- Closes the front opening of a benchtop instrument and folds down for access to the valves behind it.
- Datum: hinge axis, on the instrument's centreline. The axis lies 3 mm inside the flap's inner face.
- Opening: 268 mm wide; the panel above begins 138.5 mm from the axis. A lip behind that panel comes down to 136 mm from the axis; the shut flap stops against it, and the latches' pawls catch behind it. Behind the axis, a fixed edge stands 3.5 mm away when the flap is open.
- Hinge knuckles: at 52 and 129.5 mm each side of centre, each with an M2.5 thread 5.5 mm from the axis toward the free edge.
- Two slam latches: centres 98.5 mm each side and 100 mm from the axis; body 26 mm through the panel, made for 3 mm panels. Their bezels stand 2 mm proud outside.
- Opens 90° by hand and lies on the bench.
- Visible face, wiped often. 30 a year.

A flat plate does this job. The latches clamp 3 mm, and that thickness also takes a countersunk M2.5 head, whose cone is 1.4 mm deep, so the front stays flush at the hinges. I use 6061, laser-cut, countersunk in a jig, tumbled and powder coated.

The plate is 267 mm wide, which leaves 0.5 mm at each side. It reaches 137.5 mm from the axis, 1 mm short of the panel above, and laps the lip behind that panel by 1.5 mm. Past the axis it runs on by 3 mm and stays 0.5 mm off the fixed edge when open.

The latch holes are 26.5 mm, 0.25 mm clear all round. The outer hinge holes sit 4 mm from the side edge; the countersink leaves 1.2 mm of metal there, the thinnest place. The plate weighs 267 x 140.5 x 3 mm³ x 2.7 = 0.3 kg. Open, it rests on the latch bezels, so its painted face stays off the bench.

The part in build123d (millimetres):

```python
"""Flap, drawn lying open: outer face down at z = 0, free edge toward -y. The hinge axis runs along x at y = 6, z = 6."""

from collections import namedtuple
from build123d import *

UP = (0, 0, 1)
SIDES = (1, -1)
LOW = (Align.CENTER, Align.CENTER, Align.MIN)
PITCH = {2: 0.4, 2.5: 0.45, 3: 0.5, 4: 0.7, 6: 1}
CLEARANCE = {2: 2.4, 2.5: 2.9, 3: 3.4, 4: 4.5}
PANEL = 3
SILL = 9.5
HINGE_Y = 6
KNUCKLE_SCREW = 5.5
HINGE_X = 52
PIVOT_KNUCKLE_X = 129.5
FLAP_W, FLAP_REACH, BARREL_REACH = 267, 137.5, SILL - HINGE_Y
FLAP_HEEL = BARREL_REACH - 0.5  # clear of the base: the open flap lies on the bench, on its latches' bezels
LATCH_X = 98.5
LATCH_Y = -94
LATCH_D = 26
Bore = namedtuple("Bore", "kind at along d depth through top top_depth", defaults=(0, 0))


def sunk(at, along, m, depth):
    """For an ISO 10642 screw."""
    return Bore("sink", at, along, CLEARANCE[m], depth, True, round(2.24 * m + 0.05, 1))


def tap_drill(hole):
    """Diameter and depth of the hole that a tap goes into."""
    return round(hole.d - PITCH[hole.d], 2), hole.depth + (0 if hole.through else 4 * PITCH[hole.d])


def bore(holes):
    """Cuts the listed holes in the piece being built."""
    for hole in holes:
        with Locations(Plane(hole.at, z_dir=hole.along)):
            Cylinder(hole.d / 2, hole.depth, align=LOW, mode=Mode.SUBTRACT)
            if hole.kind == "tap" and not hole.through:
                Cylinder(tap_drill(hole)[0] / 2, tap_drill(hole)[1], align=LOW, mode=Mode.SUBTRACT)
            if hole.kind == "sink":
                Cone(hole.top / 2, hole.d / 2, (hole.top - hole.d) / 2, align=LOW, mode=Mode.SUBTRACT)
            if hole.kind == "counterbore":
                Cylinder(hole.top / 2, hole.top_depth, align=LOW, mode=Mode.SUBTRACT)


def span(x0, x1, y0, y1, mode=Mode.ADD):
    """A rectangle between its sides, in the sketch being drawn."""
    with Locations(((x0 + x1) / 2, (y0 + y1) / 2)):
        Rectangle(abs(x1 - x0), abs(y1 - y0), mode=mode)


def rounds(places, d, mode=Mode.SUBTRACT):
    """Circles at the given places, in the sketch being drawn."""
    with Locations(*places):
        Circle(d / 2, mode=mode)


KNUCKLES_X = [s * x for x in (HINGE_X, PIVOT_KNUCKLE_X) for s in SIDES]
FLAP_HOLES = [sunk((x, HINGE_Y - KNUCKLE_SCREW, 0), UP, 2.5, PANEL) for x in KNUCKLES_X]

with BuildPart() as flap:
    with BuildSketch() as outline:
        span(-FLAP_W / 2, FLAP_W / 2, HINGE_Y - FLAP_REACH, HINGE_Y + FLAP_HEEL)
        fillet(outline.vertices(), 0.5)
        rounds([(s * LATCH_X, LATCH_Y) for s in SIDES], LATCH_D + 0.5)
    extrude(amount=PANEL)
    bore(FLAP_HOLES)

result = flap.part
```
